At the free end of a drive shaft, this piece holds a toothed pulley in place, guides the belt's edge and carries the outer bearing. The shaft's 12 mm pin stands 4.75 mm out of the pulley's end face and has an M5 thread in its end; measured from that face, the 25 x 37 x 7 mm bearing sits from 1.75 to 8.75 mm, and the belt's back runs at 13.2 mm radius. It turns at up to 3,000 rpm under half the belt's pull, up to 470 N, in a block whose bore narrows to 34.5 mm just outside the bearing, and 300 are wanted a year.

The pulley slides on over the 12 mm pin, so a 25 mm bearing seat beyond it has to be a separate piece. The load is only 470 N spread over that seat, so 6061 is enough. It is turned in two chuckings, the flange face and bore from a collet on the finished seat so that they run true to it, and then anodised. A 10 µm film adds about 0.01 mm to the seat's diameter and takes as much from the bore's, so they are turned to 25.00 and 12.01 mm.

A flange 28 mm across and 1.75 mm thick lies against the pulley. It stands 0.8 mm above the belt's back and gives the bearing its shoulder. The seat is 25.01 mm for a light press and ends level with the bearing, 8.75 mm from the pulley.

The 12 mm bore is 5.25 mm deep, half a millimetre more than the pin needs, so the screw presses the hub on the pulley and not on the pin. The 3.5 mm end wall has a countersink for an M5 head, which ends flush.

CAD program (FreeCAD, mm):

```python
"""Shaft hub. The pulley's second flange and the seat of the outer bearing; z = 0 lies against the pulley."""

import FreeCAD as App
import Part
from FreeCAD import Vector

CLEAR = {3: 3.4, 4: 4.5, 5: 5.5}
LEAD_IN = 0.5
PULLEY_L = 26.5
PULLEY_BORE = 12
FLANGE_D = 28
DRIVE_BEARING = (25, 37, 7)  # 6805
BEARING_Y = 15  # from the pulley's middle to the bearing's inner face
CLIP_Y = BEARING_Y + DRIVE_BEARING[2]
SEAT_OVER = 0.01
HUB_WALL, HUB_SINK = 3.5, 11.2


def turned(points):
    """A round piece from its half section (radius, z)."""
    wire = Part.makePolygon([Vector(r, 0, z) for r, z in points + points[:1]])
    return Part.Face(wire).revolve(Vector(0, 0, 0), Vector(0, 0, 1), 360)


seat, flange, length = (DRIVE_BEARING[0] + SEAT_OVER) / 2, BEARING_Y - PULLEY_L / 2, CLIP_Y - PULLEY_L / 2
bore = PULLEY_BORE / 2
hole, sink = CLEAR[5] / 2, HUB_SINK / 2
# the screw's 90 degree countersink is as deep as it is wide on each side
hub = turned([(bore + LEAD_IN, 0), (FLANGE_D / 2, 0), (FLANGE_D / 2, flange), (seat, flange), (seat, length - LEAD_IN), (seat - LEAD_IN, length),
              (sink, length), (hole, length - (sink - hole)), (hole, length - HUB_WALL), (bore, length - HUB_WALL), (bore, LEAD_IN)])

result = hub
Part.show(result)
```
